A drip pole stands in the rear of a medical tower, and two identical guides hold it upright: one on an inner steel deck, one on the top, 236 mm higher, over a rubber seal. That makes 300 guides a year.

The pole is a polished stainless tube, 28 mm outside, whose foot rests on the deck, so the guides don't carry its weight. They must stop it from leaning, turning or being pulled out. Both seats offer three M4 threads at 24 mm from the pole's axis, 120° apart, reached from above with button-head screws (heads 7.6 mm).

Worst load: somebody steadies himself on the raised pole with 50 N, 800 mm above the top guide. The upper guide is in sight and gets dripped on.

The 50 N push makes a moment of 40 N m, which the guides take over 236 mm: 170 N at the lower one and 170 + 50 = 220 N at the upper. A short aluminium collar carries that easily. I turn it from 6061-T6 bar and anodise it, since every surface but the screw holes is round.

The bore is 28.2 mm, for a sliding fit on the tube, and 24 mm long. The hub is 40 mm across, so its 5.9 mm wall takes an M5 thread at mid-height. A set screw there keeps the pole from turning and lifting.

The flange is 58 mm across and 6 thick. On the 24 mm radius the screw heads clear the hub by 0.2 mm and end 1.2 mm inside the rim, so neither diameter could be much closer. The hub's top edge is chamfered by 1 mm.

The part in CadQuery (millimetres):

```python
"""Pole guide."""

import cadquery as cq

THREADS = {3: (0.5, 2.5, 3.4, 2.5), 4: (0.7, 3.3, 4.5, 3), 5: (0.8, 4.2, 5.5, 4), 6: (1, 5, 6.6, 5), 8: (1.25, 6.8, 9, 6), 12: (1.75, 10.2, 13.5, 10)}
LEAD_IN = 0.5
POLE_D = 28
GUIDE = (58, 6, 40, 24)
GUIDE_SCREWS_R = 24
GUIDE_BORE = POLE_D + 0.2


def clearance(d):
    return THREADS[d][2]


flange, flange_t, hub, height = GUIDE

guide = (
    cq.Workplane("XY")
    .circle(flange / 2)
    .extrude(flange_t)
    .faces(">Z")
    .workplane()
    .circle(hub / 2)
    .extrude(height - flange_t)
    .faces(">Z")
    .edges()
    .chamfer(1)
    .faces(">Z")
    .workplane()
    .hole(GUIDE_BORE)
    .faces(">Z")
    .edges(cq.selectors.RadiusNthSelector(0))
    .chamfer(LEAD_IN)
)

guide = (
    guide.copyWorkplane(cq.Workplane("XY", origin=(0, 0, flange_t)))
    .polarArray(GUIDE_SCREWS_R, 30, 360, 3)
    .hole(clearance(4), flange_t)
)

side_hole = (
    cq.Workplane("XZ", origin=(0, 0, (flange_t + height) / 2))
    .circle(5 / 2)
    .extrude(-flange / 2)
)

result = guide.cut(side_hole)
```
